- One half of a cord grip inside a cabinet: a tug on the high-voltage lead outside must not reach its terminal.
- Datum: centre of a hollow post's lower end; z up, x away from the parting plane, mm.
- The post ends in an earthed nose, 14 across and 8 long, bored 11. A nut hangs above it, its underside at z 9.7.
- The lead comes down the axis: 4 across, soft silicone, at -1.6 kV.
- A matching half closes from the other side. It has holes for M3 screws at y ±10, z 3 and z -10, and the screws reach 9.6 into this part.
- Pull to hold: 100 N upward, without cutting the silicone.
- 200 a year; dry air.

Since the lead is at 1.6 kV and gets squeezed here, I want no metal against it. G10 laminate insulates, stays stiff and takes M3 threads.

The jaw is a milled block, 10 × 30 × 27 mm. Its upper 7 mm is hollowed to 14 mm and closes on the nose, below the nut. The step under this seat lies against the post's end, so an upward pull presses the jaw onto the post and doesn't load the screws.

Below, a groove cut with a 5 mm diameter runs for 20 mm. It is 1.65 mm deep from the parting plane, so two halves squeeze the 4 mm lead to 3.3. I expect this to hold about 150 N, which is to be tested. Both ends of the groove are rounded to 1 mm, which opens them to 2.65 mm deep, clear of the free lead. Ball-cut mouths wouldn't do: each would meet the groove in a blunt edge of about 131°, up to 1.9 mm inside, and the squeezed silicone would lie on it. The edges along the groove are rounded to 1.5 mm, since the silicone bulges there into the gap between the halves. The matching half needs the same rounds.

The face stands 0.2 mm back from the parting plane, so the screws clamp nose and lead before the halves meet. One pair of threads sits beside each.

CAD program (build123d, mm):

```python
"""Clamp jaw. The tapped jaw and its cap close on the post's nose and squeeze the lead below it. A pull on the lead draws them against the post's end."""

from build123d import *

POST_NOSE_D = 14
JAW_W, JAW_T, JAW_SEAT, JAW_GRIP, JAW_GAP, JAW_SCREW_SPAN = 30, 10, 7, 20, 0.4, 20
JAW_SCREWS = [(s * JAW_SCREW_SPAN / 2, z) for z in (3, -JAW_GRIP / 2) for s in (-1, 1)]  # a pair beside the post's nose, a pair beside the lead
JAW_GROOVE_D, JAW_GROOVE_H = 5, 3.3  # the grooves for the lead, and their height between the two jaws
JAW_ROUND, JAW_MOUTH = 1.5, 1  # rounds along the groove and at its ends; the first must be the larger
CUT = Mode.SUBTRACT


def drum(d, z0, z1, mode=Mode.ADD):
    with Locations((0, 0, (z0 + z1) / 2)):
        Cylinder(d / 2, abs(z1 - z0), mode=mode)


def bore(d, z0, z1):
    drum(d, z0, z1, CUT)


def block(length, width, z0, z1, mode=Mode.ADD):
    with Locations((0, 0, (z0 + z1) / 2)):
        Box(length, width, abs(z1 - z0), mode=mode)


hole = 3

face = JAW_GAP / 2
with BuildPart() as jaw:
    with Locations((face + JAW_T / 2, 0)):
        block(JAW_T, JAW_W, -JAW_GRIP, 0)
    with Locations(((JAW_GROOVE_H - JAW_GROOVE_D) / 2, 0)):
        bore(JAW_GROOVE_D, -JAW_GRIP, 0)
    fillet(jaw.edges().filter_by(Axis.Z).group_by(Axis.X)[0].sort_by(Axis.Y)[1:3], JAW_ROUND)  # no edge is left for the silicone to lie on
    fillet(jaw.edges().filter_by(GeomType.CIRCLE), JAW_MOUTH)  # runs on along the ends of the face
    with BuildSketch(Plane.XY.offset(JAW_SEAT)):  # walls round the post's nose; they reach down past the upper round
        with Locations((face + JAW_T / 2, 0)):
            Rectangle(JAW_T, JAW_W)
        Circle(POST_NOSE_D / 2, mode=CUT)
    extrude(amount=-JAW_SEAT - 2 * JAW_MOUTH)
    with Locations(*[Location((face, y, z), (0, 90, 0)) for y, z in JAW_SCREWS]):
        bore(hole, 0, JAW_T)

result = jaw.part
```
